In an arm trainer, a swinging link hangs between two supports on the column. This is the right-hand one. It also carries the link's end stops and its lock. Datum: pivot axis, y to the rear, z up, in mm.

- Pivot pin 20 mm at (0, 0), entering from the left.
- M12 bolt of a levelling rod at (85, 0), bringing up to 5 kN.
- M8 bolts of two stops at (-67.8, -80.1) and (23.9, -73.2).
- Index plunger with a 12 mm nose at (15.5, -103.8); its two M5 screws lie 18 mm to either side along y.
- Steel cross tube, 40 × 40, front face at y = 90, top at z = -120. The support is held by this tube alone, and brings up to 250 N m into it.
- Parts that fold toward the support come to y = -46 at pivot height and y = -106 at z = -80. Leave 25 mm for fingers.
- Indoors; 20 a year.

Everything here is a hole in one plane, so a laser-cut plate does it: 6 mm S235, which welds to the steel cross tube.

A notch 40.2 mm high and 34 mm deep straddles the tube. The plate is welded along the tube's top, front and underside, and the notch sets its height before welding. Just above the tube the plate is about 155 mm wide, so 250 N m gives 250,000 / (6 × 155² / 6) = 10 MPa. Bending doesn't set the thickness. The rod's bolt presses with 5,000 / (12 × 6) = 69 MPa, and the plunger's M5 screws get 6 mm of thread in the plate itself.

The front edge ends 18 mm ahead of the pin and 13 mm ahead of the front stop's bolt, which leaves at least 25 mm to the folding parts. The pin's hole has a 0.5 mm chamfer on the left face, where the pin enters.

The part in CadQuery (millimetres):

```python
"""Lock cheek. X runs to the rear, Y up and Z to the right; the pivot axis is x = y = 0, and z = 0 is the left face."""

import math
import cadquery as cq

TUBE = 40
CROSS_Y, CROSS_Z = 200, 850
SHOULDER = (90, 990)
FOLDED = 6.5
OPENED = 22.5
LINK = 40
PIN_D = 20
CHEEK = 6
ROD_OFFSET = (85, 0)  # levelling rod behind the link
STOP_D = 24
OPEN_STOP = 100
FOLD_STOP = 70
STOP_RIM, PIN_RIM = 13, 18  # the plate ends so far ahead of the front stop's bolt and the pin, a finger clear of the parts that fold toward it
REACH_LOCK, REACH_LOCK_ANGLES = 105, (15, 22, 30)  # holes on the link that the plunger's pin enters: from the pivot, and from the link's axis
LOCK_PILOT = 12
LOCK_SCREWS = (-18, 18)
LEAD_IN = 0.5
CLEAR = {3: 3.4, 4: 4.5, 5: 5.5, 6: 6.6, 8: 9, 12: 12.5}


def along(start, angle, length, across=0):
    """The point so far along a direction, and so far to its left."""
    c, s = math.cos(math.radians(angle)), math.sin(math.radians(angle))
    return (start[0] + length * c - across * s, start[1] + length * s + across * c)


def plus(a, b):
    return (a[0] + b[0], a[1] + b[1])


ZERO = (0, 0)
STOP_GAP = (LINK + STOP_D) / 2
OPEN_STOP_AT, FOLD_STOP_AT = along(ZERO, 270 - OPENED, OPEN_STOP, -STOP_GAP), along(ZERO, 270 - FOLDED, FOLD_STOP, STOP_GAP)
REACH_LOCK_AT = along(ZERO, 270 - FOLDED + REACH_LOCK_ANGLES[0], REACH_LOCK)
REACH_LOCK_HOLES = [along(REACH_LOCK_AT, 0, u) for u in LOCK_SCREWS]


def flat_plate(corners, thickness, bores):
    """A cut plate on z = 0 from (x, y) or (x, y, radius) corners; bores are (diameter, points)."""
    piece = cq.Workplane("XY").polyline([c[:2] for c in corners]).close().extrude(thickness)
    for x, y, radius in (c for c in corners if len(c) == 3):
        piece = piece.edges(cq.selectors.NearestToPointSelector((x, y, thickness / 2))).fillet(radius)
    for diameter, points in bores:
        holes = cq.Workplane("XY").pushPoints(points).circle(diameter / 2).extrude(thickness)
        piece = piece.cut(holes)
    return piece


def cheek(corners, bores, mouth):
    """A plate with its pivot hole at the origin; the pin enters by the face at z = mouth."""
    piece = flat_plate(corners, CHEEK, [(PIN_D, [ZERO]), *bores])
    return piece.edges(cq.selectors.NearestToPointSelector((0, 0, mouth))).chamfer(LEAD_IN)


def shoulder_cheek(crown, *bores):
    """Forked round the cross tube; carries the shoulder pin, the levelling rod and both reach stops."""
    y, z = CROSS_Y - TUBE / 2 - SHOULDER[0], CROSS_Z + TUBE / 2 - SHOULDER[1]
    low = z - TUBE - 0.2
    nose = [(*plus(OPEN_STOP_AT, (-STOP_RIM, v)), 12) for v in (-8, 8)]
    foot = [(103, 20, 18), (y + TUBE - 6, -60, 30), (y + TUBE - 6, z), (y, z), (y, low), (y + TUBE - 6, low), (y + TUBE - 6, low - 18, 8), (60, low - 18, 20), *nose]
    return cheek(crown + foot, [(CLEAR[12], [ROD_OFFSET]), (CLEAR[8], [FOLD_STOP_AT]), *bores], 0)


result = shoulder_cheek([(-PIN_RIM, -30, 20), (-PIN_RIM, 20, PIN_RIM)], (CLEAR[8], [OPEN_STOP_AT]), (LOCK_PILOT, [REACH_LOCK_AT]), (5, REACH_LOCK_HOLES))
```
